To free a drone's payload, the operator draws out a carbon tube of 12 mm outside and 10 mm inside diameter, lengthwise and by hand. Its cut end needs something to hold that also covers the sharp fibres. Allow for a pull of 100 N. The nearest clamp on the tube begins 77 mm from this end. One is fitted per aircraft, 100 a year, and it lives outdoors in dry weather.

A bare 12 mm tube is slippery and its cut edge can splinter, so I put a closed cup over the end. At 100 a year a mould wouldn't pay; it is printed in PA12 powder.

The cup is 15 mm in diameter and 22 mm long. That gives the fingers a 1.5 mm step to pull behind and stays far from the clamp. Its bore is 12.2 mm, which leaves 0.1 mm all round for adhesive, and the wall is 1.4 mm. The tube goes in 19 mm, against a 3 mm floor that covers the cut.

The bonded area is π × 12 × 19 = 716 mm², so a 100 N pull loads the adhesive with only 0.14 MPa. No pin is needed, and the carbon stays undrilled. A 1.5 mm chamfer takes the edge off the closed end.

CAD program (CadQuery, mm):

```python
"""Rail grip."""

import cadquery as cq

RAIL_D = 12
RAIL_END_D, RAIL_END_L = 15, 22


def rail_end():
    """A cup over the rail's end, which lies at the origin with the rail along +x."""
    return (
        cq.Workplane("YZ")
        .workplane(offset=-3)
        .circle(RAIL_END_D / 2)
        .extrude(RAIL_END_L)
        .faces("<X")
        .edges()
        .chamfer(1.5)
    )


bore = cq.Workplane("YZ").circle(RAIL_D / 2 + 0.1).extrude(RAIL_END_L)

result = rail_end().cut(bore)
```
